Under a drone's belly hangs an eight-sided collar from which three legs spread; this piece closes its lower end and keeps the legs from spreading further. From the collar's centre, nose toward −y, eight walls 3 mm thick stand at 45° steps with their middle planes at 128.5 mm, each with a tab 30 mm wide and 2.8 mm long pointing down. M4 threads wait above at (±120, 0) and (0, −120), in the front leg blocks 147 mm out at 45° either side of the nose, and in the rear leg block at y 146 and 160. Two small blocks have M3 threads 121 mm out along the front legs' lines and 18 mm to the nose side of them. From 147 mm out, each front leg's two plates pass down beside this piece, with 20 mm between them.

A hard landing pulls the rear block outward with 1,500 N and each front one with 780 N. A gimbal 148 mm wide passes up through the middle, its boom reaches back to y 118 within x ±22, and circles of 50 mm radius must stay free for its swinging housings about (±176, −72). Forty are needed a year.

The load is a pull in one plane, so a flat ring does the work. It is laser-cut from 3 mm aluminium 6061-T6 and anodised. The two rear screws share 1,500 N and each front screw takes 780 N, so the most that a hole bears is 780 / (4 × 3) = 65 MPa, well below yield.

The pulls also bend the ring between the legs, and that loads it more. Taken as a round ring of 123 mm radius, whose wall tabs hold the 400 N by which the three pulls don't cancel, it bears about 20 N m at the side posts. Slot and screw hole leave a section modulus of 147 mm³ there, so bending makes 137 MPa, and the pull of 650 N along the band adds 18 MPa. The sum of 155 MPa stays below the yield of 240 MPa.

The ring is an octagon, 266 mm across its flats outside and 226 mm inside, which leaves a band 20 mm wide and lets the gimbal through. Slots 3.4 mm wide take the wall tabs. Three tongues run out under the leg blocks, to 154 mm at the front and 166 mm at the rear, so that the screws lie within solid metal.

At the rear the bore is notched out to y 123.5, 5.5 mm behind the boom; the rear tongue puts material back outside the slot there. Two arcs of 50 mm radius trim the outer corners nearest the swinging housings.

The part in FreeCAD (millimetres):

```python
"""Collar ring."""

import math
import FreeCAD as App
import Part
from FreeCAD import Vector

CLEAR = {3: 3.4, 4: 4.5}
PLATE = 3
COLLAR_R, COLLAR_BORE_R, TAB = 130, 113, 30
COLLAR_POSTS = [(120, 0), (-120, 0), (0, -120)]
COLLAR_BLOCK = (12, 10, 16)
COLLAR_BLOCK_Y = 18
BOOM_NOTCH = [(46, 110), (30, 123.5)]                       # in the ring, right half
HOUSING_NOTCH, HOUSING_NOTCH_R = (176, -72), 50             # in the ring, for the tilt housings at full roll
LEGS, REAR_LEG = (225, 315), 90                             # the rear leg
LEG_GAP = 20
LEG_RING_SCREW = 147
REAR_BLOCK_SCREWS = (146, 160)


def turned_by(points, angles):
    """The points, repeated at each angle about z."""
    turns = [App.Rotation(Vector(0, 0, 1), a) for a in angles]
    return [tuple(turn.multVec(Vector(x, y, 0)))[:2] for turn in turns for x, y in points]


def mirrored(half):
    """The points of a right half, followed by those of the left."""
    return [*half, *[(-x, y) for x, y in half[::-1]]]


def plate(points):
    """A plate with the points as its corners."""
    corners = [Vector(x, y, 0) for x, y in points]
    return Part.Face(Part.makePolygon(corners + corners[:1])).extrude(Vector(0, 0, PLATE))


def octagon(apothem):
    """The corners of an octagon with flats across x and y."""
    return turned_by([(apothem, apothem * math.tan(math.radians(22.5)))], range(0, 360, 45))


def holes(points, radius):
    """Cylinders through the plate at the points."""
    return [Part.makeCylinder(radius, PLATE, Vector(x, y, 0)) for x, y in points]


def upright_edges(shape, test):
    """The edges through the plate's thickness whose centre passes the test."""
    return [e for e in shape.Edges if e.BoundBox.ZLength > PLATE / 2 and test(e.CenterOfMass)]


def tab_slots():
    """Slots for the tabs of the eight collar walls."""
    x, y, r = COLLAR_R - PLATE / 2, TAB / 2, (PLATE + 0.4) / 2
    wire = Part.Wire([
        Part.LineSegment(Vector(x + r, -y, 0), Vector(x + r, y, 0)).toShape(),
        Part.Arc(Vector(x + r, y, 0), Vector(x, y + r, 0), Vector(x - r, y, 0)).toShape(),
        Part.LineSegment(Vector(x - r, y, 0), Vector(x - r, -y, 0)).toShape(),
        Part.Arc(Vector(x - r, -y, 0), Vector(x, -y - r, 0), Vector(x + r, -y, 0)).toShape(),
    ])
    slot = Part.Face(wire).extrude(Vector(0, 0, PLATE))
    return [slot.rotated(Vector(0, 0, 0), Vector(0, 0, 1), a) for a in range(0, 360, 45)]


RING_SCREWS = COLLAR_POSTS + turned_by([(LEG_RING_SCREW, 0)], LEGS) + turned_by([(r, 0) for r in REAR_BLOCK_SCREWS], [REAR_LEG])
COLLAR_BLOCK_FEET = [turned_by([(COLLAR_R - PLATE - COLLAR_BLOCK[0] / 2, s * COLLAR_BLOCK_Y)], [a])[0] for a, s in zip(LEGS, (1, -1))]

leg = mirrored([(54, COLLAR_R), (16, 144), (LEG_GAP / 2 - 0.5, 144), (LEG_GAP / 2 - 2, 154)])
rear_leg = mirrored([(54, COLLAR_R), (LEG_GAP / 2 - 2, REAR_BLOCK_SCREWS[1] + 6)])
outline = plate(octagon(COLLAR_R + PLATE)).multiFuse(
    [plate(turned_by(leg, [a - 90])) for a in LEGS] + [plate(turned_by(rear_leg, [REAR_LEG - 90]))]
).removeSplitter()
outline = outline.makeFillet(2, upright_edges(outline, lambda c: 144 < math.hypot(c.x, c.y) < 144.5))

bore = plate(octagon(COLLAR_BORE_R)).fuse(plate(mirrored(BOOM_NOTCH))).removeSplitter()
bore = bore.makeFillet(20, upright_edges(bore, lambda c: c.y < COLLAR_BORE_R - 1))

part = outline.cut(holes(mirrored([HOUSING_NOTCH]), HOUSING_NOTCH_R))
part = part.cut(bore)
part = part.cut(tab_slots())
part = part.cut(holes(RING_SCREWS, CLEAR[4] / 2) + holes(COLLAR_BLOCK_FEET, CLEAR[3] / 2))

result = part.removeSplitter()
Part.show(result)
```
